Two batteries of 14 kg lie one on the other in a cleaning robot and are slid out forward for service. I need the bracket that guides them along one side and from above. An identical one, turned round, stands opposite.

Datum: middle of the stack, on the chassis plate. Each battery is 280 mm long, 240 mm wide and 125 mm high. Leave 1 mm beside and above them for foam tape. The plate has M6 threads at ±85 mm along and 142 mm to the side. A flat bar, 60 mm high, crosses each end of the stack. It seats 143.4 mm from the middle and is held by an M5 screw at 140 mm to the side, 125 mm up.

A kerb at 2 g throws the stack lengthwise with 550 N, half of it on each bracket. The bay's wall stands 193 mm to the side. Dry, but humid. 2,000 a year.

One bent sheet can be wall, hold-down and bar mount at once, so I laser cut and bend it from 3 mm S235, tap it and powder coat it.

The wall stands 121 mm from the middle, which gives the 1 mm for the tape. Its top turns inward over the upper battery at 251 mm, and its foot turns outward to the M6 screws, where a key reaches them beside the stack. Guide and lip are 220 mm long.

At half height the wall runs on to both ends and turns outward into tabs 60 mm high. Their faces lie at 143.4 mm and carry the M5 threads for the bars. With 275 N on a tab, 17.5 mm from its bend, the stress is 275 × 17.5 / (60 × 3² / 6) = 53 MPa.

A window of 140 × 160 mm with round corners takes weight out of the wall where it only guides.

The model, in CadQuery:

```python
"""Battery bracket. Guides the batteries at one side and from above; its two tabs take the bars."""

import cadquery as cq

BATTERY = (280, 240)
BATTERY_HIGH = 125
BATTERY_PLAY = 1
BATTERY_BOLTS, BATTERY_FOOT_Y, BATTERY_BAR, BAR_SCREW_Y = (-85, 85), 142, (300, 60, 4), 140
PAD_SQUEEZED = 3.4
BRACKET_T = 3

CLEAR = {3: 3.4, 4: 4.5, 5: 5.5, 6: 6.6, 8: 9}
BAR_SEAT = BATTERY[0] / 2 + PAD_SQUEEZED

t = BRACKET_T
inner = BATTERY[1] / 2 + BATTERY_PLAY
outer = inner + t
top = 2 * BATTERY_HIGH + BATTERY_PLAY + t
lip, foot = inner + t / 2 - 18, BATTERY_FOOT_Y + 11
tab = BATTERY_BAR[0] / 2

# Bent sheet; the inside radius is its thickness
sheet = (
    cq.Workplane("YZ", origin=(-110, 0, 0))
    .moveTo(lip, top)
    .lineTo(outer - 2 * t, top)
    .tangentArcPoint((2 * t, -2 * t))
    .lineTo(outer, 2 * t)
    .tangentArcPoint((t, -t))
    .lineTo(foot, t)
    .lineTo(foot, 0)
    .lineTo(inner + 2 * t, 0)
    .tangentArcPoint((-2 * t, 2 * t))
    .lineTo(inner, top - 2 * t)
    .tangentArcPoint((-t, t))
    .lineTo(lip, top - t)
    .close()
    .extrude(220)
)

tabs = (
    cq.Workplane("XY", origin=(0, 0, BATTERY_HIGH - BATTERY_BAR[1] / 2))
    .moveTo(-BAR_SEAT, tab)
    .lineTo(-BAR_SEAT, inner + 2 * t)
    .tangentArcPoint((2 * t, -2 * t))
    .lineTo(BAR_SEAT - 2 * t, inner)
    .tangentArcPoint((2 * t, 2 * t))
    .lineTo(BAR_SEAT, tab)
    .lineTo(BAR_SEAT - t, tab)
    .lineTo(BAR_SEAT - t, outer + t)
    .tangentArcPoint((-t, -t))
    .lineTo(-BAR_SEAT + 2 * t, outer)
    .tangentArcPoint((-t, t))
    .lineTo(-BAR_SEAT + t, tab)
    .close()
    .extrude(BATTERY_BAR[1])
)

foot_holes = (
    cq.Workplane("XY")
    .pushPoints([(u, BATTERY_FOOT_Y) for u in BATTERY_BOLTS])
    .circle(CLEAR[6] / 2)
    .extrude(12, both=True)
)

bar_holes = (
    cq.Workplane("YZ")
    .pushPoints([(BAR_SCREW_Y, BATTERY_HIGH)])
    .circle(5 / 2)
    .extrude(BAR_SEAT + 1, both=True)
)

window = (
    cq.Workplane("XZ", origin=(0, outer + t, BATTERY_HIGH))
    .rect(140, 2 * BATTERY_HIGH - 90)
    .extrude(3 * t)
    .edges("|Y")
    .fillet(20)
)

result = sheet.union(tabs).cut(foot_holes).cut(bar_holes).cut(window)
```
